Six power chips stand on this conductor, which feeds them 300 A and passes their heat into a 51 × 59 mm alumina plate. From the plate's centre, 10 × 13 mm chips sit at x −14 and 11, and 13 × 13 mm ones at x −1.5, in rows at y ±17. Current enters through a soldered terminal foot spanning x −21 to −9 and y −2.5 to 3.75. Copper at emitter potential takes |y| up to 8.5 from x −18 to 21.5, but leaves |y| under 5.5 free left of x −7.5; it also has a bar at x 19.5 to 21.5. Gate copper starts at |y| 25.5. On one plate in four, a 1 mm sense wire is soldered along x 17.5, y −11.75 to −16.25. Up to 1200 V stands between them, under gel. The part is bonded in a furnace; 80,000 a year.

An E shape follows from the chip rows and the foot between them. Two arms, each 15 mm wide, leave 1 mm beyond the chips on both sides. A 9 mm wide tongue between them takes the foot, and a spine along the left edge joins all three.

Current splits at the tongue, 150 A each way. The spine is 5.5 × 0.3 = 1.65 mm², so it runs at 91 A/mm². That would be far too much in free air, but the stretch between tongue and arm is only 5 mm long and the ceramic cools its whole underside.

Gaps to the other copper and to the ceramic's edge are 1 mm. Corners are rounded to 0.4 mm for the punch and to ease the electric field.

Oxygen-free copper foil stands the furnace without blistering. It is blanked before bonding, so the shape must hold together as one piece, as an E does.

The part in CadQuery (millimetres):

```python
"""Collector track. An E: the foot's pad between an arm for each row of chips."""

import cadquery as cq

POWER_X = 15
SUB_W = 51
FOIL_T = 0.3
GAP, TRACK_R = 1, 0.4  # between tracks, and from copper to the ceramic's edge
LAND_W, STEM_W, ARM_W, THIN_W = 5.5, 17, 15, 2
PAD_L, PAD_W = 13, 9  # under a terminal's foot
FOIL_W = SUB_W - 2 * GAP
FIELD_L = STEM_W + 2 * (GAP + ARM_W)
SENSE_X = FOIL_W / 2 - GAP - 1.5 * THIN_W
ROOT_X, TEE_X = LAND_W - FOIL_W / 2, SENSE_X - THIN_W / 2
FORK_X = PAD_L / 2 + GAP - POWER_X
COLLECTOR_TRACK = [(-FOIL_W / 2, FIELD_L / 2), (TEE_X - GAP, FIELD_L / 2), (TEE_X - GAP, STEM_W / 2 + GAP), (ROOT_X, STEM_W / 2 + GAP),
                   (ROOT_X, PAD_W / 2), (FORK_X - GAP, PAD_W / 2)]


def mirrored(half):
    """A whole outline from its +y half."""
    return [(x, -y) for x, y in half] + half[::-1]


half = COLLECTOR_TRACK

# stamped before bonding instead of etched after it
copper = (
    cq.Workplane("XY")
    .polyline(mirrored(half))
    .close()
    .extrude(FOIL_T)
    .edges("|Z")
    .fillet(TRACK_R)
)

result = copper
```
